Cutlery or linen weighing up to 80 N, about 8 kg, lies on this panel in a sideboard drawer 535 mm wide and 332 long inside. The front and both sides have grooves 5 mm deep and 4.5 high for it, the sides run on to 371 mm behind the front, and the drawer's back, 15 mm thick, stands on top of it from 332 mm. A fixed guide passes 2.5 mm below it, between two strips that are glued to its underside; 900 are needed a year.

Sag is the question, with only 2.5 mm free below. For 4 mm plywood, 80 N spread over the panel and taken as a plain strip over the 332 mm from front to back gives about 2.2 mm. The side grooves also carry, so the real sag is less.

The panel is sawn to 544 × 375.5 mm. It enters each groove by 4.5 of the 5 mm, so it never holds the joints open. It slides in from the rear, under the place of the drawer's back, and runs to the ends of the sides.

The rear has no groove. Two countersunk screws, 130 mm either side of the middle and 339.5 mm behind the front, fix the panel up into the middle of the back's thickness. The heads are flush, so nothing hangs down.

CAD program (CadQuery, mm):

```python
"""Drawer bottom. y runs back from the front's inner face."""

import cadquery as cq

WIDTH = 1200
UPRIGHT = 18  # thickness of the sideboard's ends and divider
PLY = 4  # drawer bottoms and false back
INSIDE = WIDTH / 2 - UPRIGHT
BAY = INSIDE - UPRIGHT / 2
CLEAR = 3.2
SINK = 6.2
SIDE_T = 15
SIDE_L = 371
SIDE_GAP = 4
GROOVE = 5
BOTTOM_SCREW_X = (-130, 130)  # the bottom slides in under the drawer's back and is screwed up to it
DRAWER_W = BAY - 2 * (SIDE_GAP + SIDE_T)  # inside
DRAWER_L = 332  # inside

BOTTOM_LAP = GROOVE - 0.5
BOTTOM_SCREWS = [(x, DRAWER_L + SIDE_T / 2) for x in BOTTOM_SCREW_X]

# the lower face, seen from below: its local y runs towards the front
underside = cq.Workplane(cq.Plane(origin=(0, 0, 0), xDir=(1, 0, 0), normal=(0, 0, -1)))

result = (
    cq.Workplane("XY", origin=(0, -BOTTOM_LAP, 0))
    .box(DRAWER_W + 2 * BOTTOM_LAP, SIDE_L + BOTTOM_LAP, PLY, centered=(True, False, False))
    .copyWorkplane(underside)
    .pushPoints([(x, -y) for x, y in BOTTOM_SCREWS])
    .cskHole(CLEAR, SINK, 90)
)
```
